Two shells close round a light strip to form a ring that spins at 650 rpm about its diameter, round a toy quadcopter; this is the upper shell, and the light must show through it. From the ring's centre, x along the axle and z = 0 at the seam, the lower shell has 2 mm wide catches, undersides at z = -1.85, at 0, 90, 180 and 270 degrees out to radius 64.5 and at 90 and 270 degrees in to 60.3, and 1.4 mm tapping screws at radius 59.3, 35 degrees either side of the axle, reaching z = 2.9. The strip is 6.5 wide and 123.3 inside; each 4 mm axle sleeve ends at x = 55.8, followed by a key 4 wide, 6 high and 3.1 long carrying 0.06 N m; at x = 53.2 a contact clip 2.8 wide pinches each sleeve, and its 0.55 mm wire enters the rim at the seam, 4.6 off the axle; rotor discs of 40.6 mm lie at ±24.5, 18 mm off the axle; the outside limit is 150 mm, and the yearly need 100,000.

Light and mass both ask for thin walls, so I mould it in PP with walls of 0.72 mm, which glow and keep the spinning mass down. The rim is a channel 4.2 mm high, open at the seam, so it drops over the strip. Its outside falls back 1 mm toward the top.

At each end a hollow clamp, 13.4 mm wide, reaches in to x = 45.4 mm. Saddles inside it seat the sleeve, and two cheeks 4.08 mm apart at the seam grip the key and take the torque. A honeycomb with 0.8 mm walls ties clamp to rim.

Six snap loops hook under the catches. Four bosses with 1.1 mm pilots take the screws; they stand inside the rim, and still clear the blades by about 2.7 mm. The slots over the clamps are open along the mould's draw.

CAD program (FreeCAD, mm):

```python
"""Upper ring."""

import math
import FreeCAD as App
import Part
from FreeCAD import Vector

SIDES = (0, 90, 180, 270)
DRAFT = 0.8
SLOPE = math.tan(math.radians(DRAFT))
SHUT_ANGLE = 3                  # the lean of faces that a mould's halves meet along
SHUT = math.tan(math.radians(SHUT_ANGLE))
PILOT_D = 1.1
BOSS_D = 3
RING_LOOP = (4.6, 2.4, 2.3, 0, 3.4, 1.4, 1)
BARB = 0.4
RING_D, RING_RIM_D, RING_BORE, RING_H, RING_WALL = 128, 126, 121.6, 8.4, 0.72
CLAMP_X, CLAMP_W = 45.4, 13.4
CLAMP_SLOT_X, CLAMP_SLOT_PITCH, CLAMP_SLOT_Y = 55.5, 2.8, 4.6
NOSE_SLOTS = ((47.3, 4.4), (49.1, 3.4))
COMB_AT, COMB_SIDE, COMB_TURN, COMB_WALL, COMB_H = Vector(52.6, 14.2, 0), 4.2, -7, 0.8, 2.6
COMB_CELLS = ((-1, 0), (0, 0), (1, 0), (2, 0), (0, 1), (-1, 1))
RING_SCREW_R = 59.3
RING_SCREW_ANGLES = (35, 145, 215, 325)
SLEEVE_D = 4
SLEEVE_X = 11.8
SLEEVE_L = 44
END_PLAY = 0.15
KEY_W = 4
KEY_L = 3.1
CHEEK_T = 1
CONTACT_X = 53.2
CONTACT_W = 2.8
X, Y, Z = Vector(1, 0, 0), Vector(0, 1, 0), Vector(0, 0, 1)


def polar(radius, angle, centre=Vector()):
    return centre + Vector(radius * math.cos(math.radians(angle)), radius * math.sin(math.radians(angle)), 0)


KEY_X = SLEEVE_X + SLEEVE_L


def turned(shape, angle):
    """A copy of the shape, turned about the ring's axis."""
    return shape.rotated(Vector(), Z, angle)


def polygon(points):
    return Part.Face(Part.makePolygon([*points, points[0]]))


def slot(centre, along, across, length, width):
    """A face with round ends, of the given overall length."""
    a, b, tip = along * ((length - width) / 2), across * (width / 2), along * (length / 2)
    return Part.Face(Part.Wire([
        Part.LineSegment(centre - a - b, centre + a - b).toShape(),
        Part.Arc(centre + a - b, centre + tip, centre + a + b).toShape(),
        Part.LineSegment(centre + a + b, centre - a + b).toShape(),
        Part.Arc(centre - a + b, centre - tip, centre - a - b).toShape(),
    ]))


def block(x0, x1, y0, y1, z0, z1):
    """A rib or pad with draft: it has the given outline at z1, and grows toward z0."""
    high, grow = abs(z1 - z0), abs(z1 - z0) * SLOPE
    long, wide = abs(x1 - x0) / 2, abs(y1 - y0) / 2
    body = Part.makeWedge(-long - grow, 0, -wide - grow, -wide, -long, long + grow, high, wide + grow, wide, long)
    body.Placement = App.Placement(Vector((x0 + x1) / 2, (y0 + y1) / 2, z0), App.Rotation(X, math.copysign(90, z1 - z0)))
    return body


def post(d, z0, z1, lean=SLOPE):
    """A round boss or pin with draft: diameter d at z1, growing toward z0."""
    high = abs(z1 - z0)
    return Part.makeCone(d / 2 + high * lean, d / 2, high, Vector(0, 0, z0), Vector(0, 0, math.copysign(1, z1 - z0)))


def mouth(d, z, way=1, size=0.25):
    """The lead-in chamfer of a hole whose face at z looks up (1) or down (-1)."""
    return post(d - 0.1, z, z - way * (size + 0.05), 1)


def loop_window(loop, face, way=1):
    """The opening between the legs of a snap loop, outside the wall at x = face."""
    width, window, root, free, reach, bar, thick = loop
    outline = ((-window / 2, bar - reach), (window / 2, bar - reach), (window / 2 + 0.1, root + 1), (-window / 2 - 0.1, root + 1))
    return polygon([Vector(face - way * 1.5, y, z) for y, z in outline]).extrude(Vector(way * 3.5, 0, 0))


def stand_off(loop, z=None):
    """How far a snap loop's inner face stands off its wall at z, or at the top of its bar. It leans out toward the bar."""
    width, window, root, free, reach, bar, thick = loop
    return (free - (bar - reach if z is None else z)) * SHUT - free * SLOPE


def snap_loop(loop, face, back, way=1):
    """A U-shaped latch that hangs below the seam z = 0, on a wall at x = face. Its bar has the lead-in."""
    width, window, root, free, reach, bar, thick = loop
    off, lead = stand_off(loop), bar - reach - 0.4
    inner = ((-back, free), (stand_off(loop, free), free), (stand_off(loop, lead), lead), (off + BARB + 0.03, -reach))
    side = (*inner, (off + thick - reach * SLOPE, -reach), (off + thick, 0), (thick - 0.03, root - 1), (0.2, root), (-back, root))
    profile = polygon([Vector(face + way * out, 0, z) for out, z in side])
    latch = turned(profile, -5).revolve(Vector(), Z, 10)
    outline = ((width / 2 - 0.05, -reach), (width / 2, 0), (width / 2 - 0.05, root), (0.05 - width / 2, root), (-width / 2, 0), (0.05 - width / 2, -reach))
    front = polygon([Vector(face - 2.5, y, z) for y, z in outline]).extrude(Vector(5, 0, 0))
    corners = [e for e in front.Edges if e.BoundBox.XLength > 1 and e.CenterOfMass.z < 0.01 - reach]
    front = front.makeFillet(1.1, corners)
    return latch.common(front).cut(loop_window(loop, face, way))


def clamp_body(wall=0.0):
    """The axle clamp at +X, or with a wall its hollow."""
    x, y, radius = CLAMP_X + RING_H / 2, (CLAMP_W - RING_H) / 2, RING_H / 2 - wall
    body = slot(Vector(x, 0, 0), Y, Z, CLAMP_W - 2 * wall, RING_H - 2 * wall).extrude(Vector(RING_D / 2 - CLAMP_X, 0, 0))
    nose = polygon([Vector(x, -y, 0), Vector(x, y, 0), Vector(x, y, radius), Vector(x, -y, radius)])
    parts = [nose.revolve(Vector(x, 0, 0), Vector(0, -1, 0), 180)]
    for side in (1, -1):
        centre = Vector(x, side * y, 0)
        parts.append(Part.makeSphere(radius, centre, Z, -90, 90, 90).rotated(centre, Z, 90 if side > 0 else 180))
    return body.multiFuse(parts).removeSplitter()


def bore_along_x(radius, x, y, length):
    hole = Part.makeCylinder(radius, length)
    hole.Placement = App.Placement(Vector(x, y, 0), App.Rotation(Y, 90))
    return hole


def clamp_bores():
    """The sleeve's seat, and the way of its lead into the rim."""
    bores = [bore_along_x(SLEEVE_D / 2 + 0.02, CLAMP_X - 1, 0, KEY_X - CLAMP_X + 1.5)]
    for y in (CLAMP_SLOT_Y, -CLAMP_SLOT_Y):
        bores.append(bore_along_x(0.6, RING_BORE / 2 - 1, y, 1.8))
    return bores


def honeycomb():
    pitch = COMB_SIDE * math.sqrt(3)
    cells = [polar(across * pitch, COMB_TURN + 30, polar(along * pitch, COMB_TURN + 90, COMB_AT)) for along, across in COMB_CELLS]

    def hexagons(flats):
        radius = flats / 2 / math.cos(math.radians(30))
        return [polygon([polar(radius, COMB_TURN + 60 * i, cell) for i in range(6)]).extrude(Vector(0, 0, COMB_H / 2)) for cell in cells]

    outer = hexagons(pitch + COMB_WALL)
    comb = outer[0].multiFuse(outer[1:]).removeSplitter().cut(hexagons(pitch - COMB_WALL))
    comb = comb.common(Part.makeCylinder(RING_BORE / 2 + RING_WALL / 2, RING_H))
    comb = comb.cut(clamp_body(RING_WALL / 2)).removeSplitter()
    return [comb, comb.mirror(Vector(), Y)]


def ring_shell():
    """The rim with its channel, two clamps and the honeycomb, above the seam z = 0."""
    high, bore = RING_H / 2, RING_BORE / 2
    roof = high - RING_WALL / 2
    clamp = clamp_body().cut(clamp_body(RING_WALL))
    clamp = clamp.common(Part.makeCylinder(bore + RING_WALL / 2, RING_H))
    # Saddles for the sleeve, with the contact between them, and the pocket that grips the axle's key
    cheek, near, far = KEY_W / 2 + 0.03, KEY_X - END_PLAY, KEY_X + KEY_L + END_PLAY
    ribs = []
    for x in (CONTACT_X - CONTACT_W / 2 - 0.3 - RING_WALL, near - RING_WALL, far):
        ribs.append(block(x, x + RING_WALL, -cheek - RING_WALL, cheek + RING_WALL, roof, 0))
    for side in (1, -1):
        ribs.append(block(near - 0.3, bore + 0.2, side * (cheek + 0.01), side * (cheek + CHEEK_T), roof, 0))
    clamp = clamp.multiFuse(ribs)
    # Slots
    slots = []
    for x in (CLAMP_SLOT_X - CLAMP_SLOT_PITCH, CLAMP_SLOT_X, CLAMP_SLOT_X + CLAMP_SLOT_PITCH):
        for y in (CLAMP_SLOT_Y, -CLAMP_SLOT_Y):
            slots.append(slot(Vector(x, y, 0), Y, X, 2.4, 1.2))
    for x, length in NOSE_SLOTS:
        slots.append(slot(Vector(x, 0, 0), Y, X, length, 1))
    clamp = clamp.cut([s.extrude(Vector(0, 0, RING_H)) for s in slots])
    clamp = clamp.multiFuse(honeycomb()).removeSplitter()

    outer, top, lean = RING_D / 2, RING_RIM_D / 2, (RING_D - RING_RIM_D) / RING_H
    rim = Part.makeCone(outer, top, high)
    rim = rim.makeFillet(0.4, [e for e in rim.Edges if e.BoundBox.ZMin > high - 0.01])
    inside, deep = outer - RING_WALL * math.hypot(1, lean), high - RING_WALL
    channel = Part.makeCone(inside, inside - lean * deep, deep)
    channel = channel.cut(Part.makeCone(bore + RING_WALL, bore + RING_WALL + 0.08, deep))
    rim = rim.cut(Part.makeCone(bore, bore + 0.1, high)).cut(channel)
    # The seam lines of the rim's round faces go behind a screw boss
    rim = turned(rim, RING_SCREW_ANGLES[0])

    shell = rim.multiFuse([clamp, turned(clamp, 180)])
    shell = shell.cut([turned(hole, turn) for turn in (0, 180) for hole in clamp_bores()])
    return shell.removeSplitter()


RING_CLIPS = [(turn, RING_D / 2, 1) for turn in SIDES] + [(turn, RING_BORE / 2, -1) for turn in (90, 270)]


def ring_boss(d, *holes):
    """A screw boss, tied to the inside of the rim at +X."""
    at = Vector(RING_SCREW_R, 0, 0)
    boss = block(RING_SCREW_R, RING_BORE / 2 + 0.3, -d / 2 + 0.15, d / 2 - 0.15, 0, RING_H / 2)
    boss = boss.fuse(post(d, 0, RING_H / 2).translated(at)).removeSplitter()
    for hole in holes:
        boss = boss.cut(hole.translated(at))
    return boss


loops = [turned(snap_loop(RING_LOOP, face, 0.65, way), turn) for turn, face, way in RING_CLIPS]
boss = ring_boss(BOSS_D - 0.2, post(PILOT_D, 0, RING_H / 2 - RING_WALL), mouth(PILOT_D + 0.1, 0, -1, 0.15))
bosses = [turned(boss, turn) for turn in RING_SCREW_ANGLES]

result = ring_shell().multiFuse(loops + bosses).removeSplitter()
Part.show(result)
```
